The roof of a waterjet's intake starts at the boat's bottom, 240 mm ahead of the transom, and climbs aft at 15° until it meets the transom. Two upright cheeks, 6 mm thick and 200 mm apart inside, close the channel's sides. A weed grating hangs under the roof on four M8 screws, 55 and 125 mm up the slope from the front edge and 54 mm to each side of the middle. Slamming puts 50 kPa of seawater on the roof, and behind it is the dry inside of the boat. We build 20 intakes a year.

This is part of the watertight shell, so I make it of the same metal as a welded bottom, 5083. Between the cheeks it spans 200 mm, and at 6 mm slamming gives 0.05 × 200² / (2 × 6²) = 28 MPa at the welds. It could be thinner, but 6 mm matches the cheeks it is welded to.

The plate is 212 mm wide, so it lies on top of both cheeks and can be welded along their outer edges, from the dry side. Its length is 240 / cos 15° = 248 mm. The four grating holes are 9 mm, which gives the M8 screws half a millimetre all round after welding. The screws go in from the dry side and need seals under their heads. It is a plain rectangle, so it is laser-cut, holes included.

The part in FreeCAD (millimetres):

```python
"""Intake ramp."""

import math
import FreeCAD as App
import Part
from FreeCAD import Vector

THICK = 6
BORE = 200
RAMP_L = 240
RAMP_ANGLE = 15
TINE_PITCH = 36
GRATING_SCREWS = [(x, y * TINE_PITCH) for x in (55, 125) for y in (-1.5, 1.5)]  # along the ramp


def drill(piece, places, diameter):
    """Holes down from these places: through the whole piece."""
    holes = [Part.makeCylinder(diameter / 2, 400, Vector(x, y, -200)) for x, y in places]
    return piece.cut(holes)


width = BORE + 2 * THICK
plate = Part.makeBox(RAMP_L / math.cos(math.radians(RAMP_ANGLE)), width, THICK, Vector(0, -width / 2, 0))
plate = drill(plate, GRATING_SCREWS, 9)

result = plate
Part.show(result)
```
